A 20 kg drone lands vertically on two skids, and two of these parts, one behind the other, carry its body above them and must soften the touch-down. From the ground and the centreline: each part is drawn up by two M5 bolts, 76 mm either side, against posts that end 217 mm up, 1 mm below the body's belly; its ends stand upright, 250 mm out, in feet whose seats are 8.5 mm up and whose two M4 screws lie 14 mm apart and 19.5 mm up; and the skids' middles are 246.5 mm out. A hard landing at 1 m/s puts up to 280 N upward on each foot, which must leave no lasting bend, and 80 are needed a year.

The part is both leg and spring, so it wants a high yield strength and a low stiffness. A flat strap of 7075-T6, 30 mm wide and 5 mm thick, gives both without a damper.

The worst section is at the M5 hole. The foot's 280 N acts 170 mm outboard of it, so the moment is 48 N m. With 24.5 mm of width left the section has 102 mm³, and the stress is about 470 MPa against a yield of about 500. That is a small margin, to be proved by a drop.

The bar is bent over a former to a 140 mm radius. The outer fibre then stretches by 2.5/140 = 1.8%, which this hard alloy takes cold. The wide bend also leaves more length to flex than a tight corner would. The holes are drilled in a jig after bending, so spring-back doesn't shift them.

CAD program (build123d, mm):

```python
"""Leg bow."""

from build123d import *

CLEAR = {2.2: 2.5, 3: 3.4, 4: 4.5, 5: 5.5, 6: 6.6}
BEAM_BOLT = (76, 12)
TRACK, BOW, BOW_TOP, BOW_RADIUS = 500, (30, 5), 217, 140
SKID = (26, 430, 2.5)
FOOT_SEAT = 6
FOOT_BOLTS = 14
FOOT_BOLT_Z = 17
CUT = Mode.SUBTRACT
LEFT = (1, 0, 0)
AFT = (0, 1, 0)
UP = (0, 0, 1)


def at(x=0, y=0, z=0, way=UP):
    """A place whose z axis points that way."""
    return Plane((x, y, z), x_dir=AFT if way[0] else LEFT, z_dir=way).location


def about(middle, size):
    return middle - size / 2, middle + size / 2


def boss(places, d, z0, z1, mode=Mode.ADD):
    with Locations(*[place * Pos(0, 0, (z0 + z1) / 2) for place in places]):
        Cylinder(d / 2, z1 - z0, mode=mode)


def bore(places, d, z0, z1, lead=0):
    """Holes from z0 to z1, with a lead-in at z = 0."""
    boss(places, d, z0, z1, CUT)
    if lead:
        with Locations(*places):
            Cone(d / 2 - lead, d / 2 + 3 * lead, 4 * lead, mode=CUT)


low, high = SKID[2] + FOOT_SEAT, BOW_TOP - BOW[1] / 2
with BuildPart() as bow:
    with BuildLine(Plane.XZ):
        FilletPolyline((-TRACK / 2, low), (-TRACK / 2, high), (TRACK / 2, high), (TRACK / 2, low), radius=BOW_RADIUS)
    with BuildSketch(Plane((-TRACK / 2, 0, low))):
        Rectangle(BOW[1], BOW[0])
    sweep()
    bore([Pos(x, 0, high) for x in about(0, 2 * BEAM_BOLT[0])], CLEAR[5], -BOW[1], BOW[1])
    bore([at(0, y, SKID[2] + FOOT_BOLT_Z, LEFT) for y in about(0, FOOT_BOLTS)], CLEAR[4], -TRACK, TRACK)

result = bow.part
```
